Four electromagnets under a chessboard travel as one head, pressed up against the top by springs. This part joins them. Datum: its middle; y back.

- Magnets: 25 mm across, 55 g each, standing on it at (±25, ±25), each with an M4 thread in the middle of its underside. Their faces should lie level.
- Two brass spring cups with round 8.5 mm spigots are pressed in from above at (0, ±14). They guide the head on fixed posts.
- A wiring board above is screwed down with M3 at (-7, -25) and (7, 24).
- A flat cable, 6 mm wide along y, comes up past (-12, 34); two thin cores pass (4, -36).
- The flat carriage below is 3.3 mm away, and the head must be free to sink all the way onto it.
- At the ends of travel, obstacles stand 42 mm from the middle.
- Springs lift with 4.4 N. Needed: 1,000 a year.

Level magnets call for one flat seat, so this is a plain plate: 3.04 mm 6061-T6, laser-cut, then drilled, reamed and tapped in a jig. Aluminium also keeps the four magnetic circuits apart, which a steel plate would join.

It is 75 mm square, just enough to reach the magnets' outer edges, and its corners are rounded at 12.5 mm to match them. That leaves 4.5 mm to the obstacles at the ends of travel.

The magnet screws enter from below through 4.5 mm holes with full countersinks. Their heads end flush, so the plate can sink flat onto the carriage.

The two cup holes are reamed to 8.5 mm, because the press fit sets how square the head slides. The board's two M3 threads go through the plate.

Two notches, each 8.5 mm deep, let the cables up inside the outline: 7 mm wide at the back for the flat cable and 10 mm wide at the front for the cores.

The part in build123d (millimetres):

```python
"""Carriage plate."""

from build123d import *

SQUARE = 50
FOOT_H = 2
M4_CLEAR = 4.5
M4_SINK = 8.96
SETBACK = 14  # the cup holes lie this far before and behind the middle
COIL_D = 25
COIL_PITCH = SQUARE
CARRIAGE_W = COIL_PITCH + COIL_D
CARRIAGE_T = 3.04
GUIDES = [(0, -SETBACK), (0, SETBACK)]
CUP_SEAT = 8.5
CABLE_NOTCHES = [(-12, CARRIAGE_W / 2, 7, 8.5), (4, -CARRIAGE_W / 2, 10, 8.5)]  # for the flat cable and the two thin cores: place, width, depth
COIL_BOARD_HOLES = [(-7, -25), (7, 24)]


def pattern(dx, dy):
    return [(i * dx / 2, j * dy / 2) for i in (-1, 1) for j in (-1, 1)]


def from_below(points, z=FOOT_H):
    return [Location((x, y, z), (180, 0, 0)) for x, y in points]


with BuildPart() as plate:
    with BuildSketch():
        RectangleRounded(CARRIAGE_W, CARRIAGE_W, COIL_D / 2)
        for x, y, wide, deep in CABLE_NOTCHES:
            with Locations((x, y)):
                RectangleRounded(wide, 2 * deep, 2, mode=Mode.SUBTRACT)
    extrude(amount=CARRIAGE_T)
    with Locations(*GUIDES):
        Hole(CUP_SEAT / 2)
    with Locations(*COIL_BOARD_HOLES):
        Hole(1.5)
    with Locations(*from_below(pattern(COIL_PITCH, COIL_PITCH), 0)):
        CounterSinkHole(M4_CLEAR / 2, M4_SINK / 2, counter_sink_angle=90)

result = plate.part
```
